When a vacuum interrupter breaks a current, metal vapour flies off its contacts. If it settled on the ceramic wall, it would bridge the insulation. This part catches it; two alike, back to back, line each interrupter.

- Datum: the plane where the two meet, and the interrupter's axis.
- Each stands in a ceramic tube, 62 mm inside and 72 mm outside, which ends 50 mm from the datum. The tube's ground, metallised end at the datum holds the part, and the joint is vacuum-tight.
- Contacts: 40 mm in diameter. The open gap lies 7 to 16 mm from the datum on one side; the fixed contact's back is at 24 mm.
- At assembly, a 41 mm cup on the moving stem must pass through the part.
- Voltage: 12 kV, 75 kV impulse. No sharp edge may face the ceramic.
- High vacuum and arc heat.
- 9,000 a year, six per breaker.

The ceramic must not see the arc. In section, a line from the gap past the fixed contact's rim that just clears this shield's 50 mm mouth, 38 mm from the datum, would reach the tube's bore only beyond 60 mm. The ceramic ends at 50. The mouth also passes the 41 mm cup with 4.5 mm all round.

The shield is drawn from 0.76 mm stainless 304 in stages, then trimmed and pierced; 9,000 a year repay the tools. Nickel plating lets the braze wet it.

The wall is 58 mm outside, 2 mm from the ceramic and 8 mm from the contacts. A flange 70 mm across lies on the tube's end. Its 2 mm bend finishes at 62 mm, exactly the tube's bore, so the whole seat is flat. At the mouth the sheet turns inward, which shows the ceramic a rounded corner instead of a cut edge. Tumbling takes off what sharpness is left.

The part in FreeCAD (millimetres):

```python
"""Arc shield. One of two, flange to flange: between them no ceramic lies in sight of the arc.

The mouth lies on z = 0; the brief's datum, where the two meet, is the flange's face at z = 38.
"""

import math

import FreeCAD as App
import Part
from FreeCAD import Vector


SHIELD_D = 58
SHIELD_L = 38
SHIELD_T = 0.76
SHIELD_HOLE = 50
SHIELD_FLANGE = 70
SHIELD_BEND = 2


def bend(centre, radius, side):
    """A quarter arc in the XZ plane: below and right of its centre for side 1, above and left for -1."""
    start = centre + Vector(0, 0, -side * radius)
    middle = centre + Vector(side, 0, -side) * (radius / math.sqrt(2))
    end = centre + Vector(side * radius, 0, 0)
    return Part.Arc(start, middle, end).toShape()


r = SHIELD_BEND
outer = SHIELD_BEND + SHIELD_T
low = Vector(SHIELD_D / 2 - outer, 0, outer)
high = Vector(SHIELD_D / 2 + r, 0, SHIELD_L - outer)

# The section of the sheet, from the rim of the hole up the outside and back down the inside
section = Part.Wire([
    Part.makeLine(Vector(SHIELD_HOLE / 2, 0, 0), Vector(low.x, 0, 0)),
    bend(low, outer, 1),
    Part.makeLine(Vector(SHIELD_D / 2, 0, low.z), Vector(SHIELD_D / 2, 0, high.z)),
    bend(high, r, -1),
    Part.makeLine(Vector(high.x, 0, SHIELD_L - SHIELD_T), Vector(SHIELD_FLANGE / 2, 0, SHIELD_L - SHIELD_T)),
    Part.makeLine(Vector(SHIELD_FLANGE / 2, 0, SHIELD_L - SHIELD_T), Vector(SHIELD_FLANGE / 2, 0, SHIELD_L)),
    Part.makeLine(Vector(SHIELD_FLANGE / 2, 0, SHIELD_L), Vector(high.x, 0, SHIELD_L)),
    bend(high, outer, -1),
    Part.makeLine(Vector(SHIELD_D / 2 - SHIELD_T, 0, high.z), Vector(SHIELD_D / 2 - SHIELD_T, 0, low.z)),
    bend(low, r, 1),
    Part.makeLine(Vector(low.x, 0, SHIELD_T), Vector(SHIELD_HOLE / 2, 0, SHIELD_T)),
    Part.makeLine(Vector(SHIELD_HOLE / 2, 0, SHIELD_T), Vector(SHIELD_HOLE / 2, 0, 0)),
])
shield = Part.Face(section).revolve(Vector(0, 0, 0), Vector(0, 0, 1), 360)

result = shield
Part.show(result)
```
